Three shafts on our lathe need a plain bearing where they leave a cast housing: two couplings at the feed box and the pinion that drives the carriage. One part should serve all three, 360 a year.

Each journal is 39.95 mm in diameter. Each housing has a 48 mm bore. The feed box's two are 36 mm deep; the carriage's is 27 mm deep, with free room behind it for a bush that reaches up to 38 mm inside the face. Measured outward from the housing's face, a shoulder on the shaft comes as near as 5.2 mm; it is 46 or 56 mm across.

- Feed box: oil splashes in from inside. An O-ring on each coupling, 40.7 mm across before it is squeezed, goes in from outside and seals against your bore about 2 mm inside the face.
- Carriage: no oil from inside. A 6 mm drilled way from a hand oiler meets the housing's bore 9 mm inside the face.

The pinion loads its bearing hardest, with about 17 kN when the feed clutch slips, at under 0.1 m/s.

The pinion's place decides the material. The bore is 40 mm wide and 41 mm long, but the 1.5 mm lead-in at its mouth carries nothing, and in the carriage its last 9 mm have no housing behind them and are not counted. On the other 30.5 mm, 17 kN is 17,000/(40 x 30.5) = 14 MPa. At so low a speed bronze CuSn12 carries that with a little oil. The bush is turned from cast bronze tube, which saves boring out a solid bar.

The body is 36 mm long and 0.08 mm larger than the housing's bore, so it stays put by its press fit. In the carriage its last 9 mm stand free, and the oil groove leaves 12 mm gripped. At about 20 MPa and a friction of 0.1 these hold 0.1 x 20 x pi x 48 x 12 = 3,600 N, or 87 N m; the journal drags with 0.1 x 17,000 N x 0.02 m = 34 N m. A 60 mm flange, 5 mm thick, gives the shaft's shoulder a bronze face to run against and leaves at least 0.2 mm of play.

For the hand oiler there is a groove round the outside, from 6 to 21 mm inside the face. The drilled way opens into it whichever way round the bush is pressed in. A 4 mm hole, 18 mm inside the face, leads the oil on to the journal.

That hole lies well behind the O-ring's track, so the bore is unbroken where the feed box has to seal.

The press fit closes the bore by about 0.05 mm, which is all the play the journal has. So the bore is turned to 39.7 mm, and reamed to 40 mm once the bush sits in its housing. The program shows it reamed.

A sharp edge on the bore at the flange would cut the O-rings as the couplings go in, for they are 0.7 mm wider than the bore. So it has a lead-in of 20 degrees a side, 1.5 mm long and 41.1 mm across at its mouth. This ends 3.5 mm outside the housing's face, clear of the O-ring's track.

The part in build123d (millimetres):

```python
"""Coupling bush."""

from functools import cache
from math import dist
from build123d import *

BUSH_TIGHT = 0.08
ADD = Mode.ADD
CUT = Mode.SUBTRACT


def outline(points):
    if sum(a[0] * b[1] - a[1] * b[0] for a, b in zip(points, [*points[1:], points[0]])) < 0:
        points = points[::-1]
    with BuildSketch(mode=Mode.PRIVATE) as sketch:
        Polygon(*[p[:2] for p in points], align=None)
        for radius in sorted({p[2] for p in points if len(p) > 2 and p[2]}):
            fillet([v for v in sketch.vertices() if any(p[2:] == (radius,) and dist(p[:2], (v.X, v.Y)) < 1e-4 for p in points)], radius)
    return sketch.sketch


def turned(profile, mode=ADD, at=Location()):
    """A profile of (radius, z), revolved about Z."""
    revolve(at * (Plane.XZ * outline(profile)), Axis.Z.located(at), mode=mode)


def stepped(start, *steps, bore=0, edge=0.5, mode=ADD, at=Location()):
    """A round piece along Z; each step is (diameter, z of its end), and both ends are chamfered."""
    points, z = [], start
    for d, end in steps:
        points += [(d / 2, z), (d / 2, end)]
        z = end
    if edge:
        first, last = points[0][0], points[-1][0]
        points = [(first - edge, start), (first, start + edge), *points[1:-1], (last, z - edge), (last - edge, z)]
    turned([(bore / 2, start), *points, (bore / 2, z)], mode, at)


def radial(angle, z=0, aside=0):
    """A place whose Z points outward from the Z axis."""
    return Rot(0, 0, angle) * Pos(0, aside, z) * Rot(0, 90, 0)


def cross_hole(d, r0, r1, z, angle=0, aside=0):
    stepped(r0, (d, r1), edge=0, mode=CUT, at=radial(angle, z, aside))


@cache
def make_coupling_bush():
    with BuildPart() as p:
        stepped(-36, (48 + BUSH_TIGHT, 0), (60, 5), bore=40)  # turned to 39.7, and reamed to 40 once pressed in
        turned([(0, 3.5), (20, 3.5), (20.55, 5), (0, 5)], CUT)  # lead-in for the O-rings
        stepped(-21, (50, -6), bore=46, edge=0, mode=CUT)  # oil groove
        cross_hole(4, 0, 24, -18, 270)
    return p.part


result = make_coupling_bush()
```
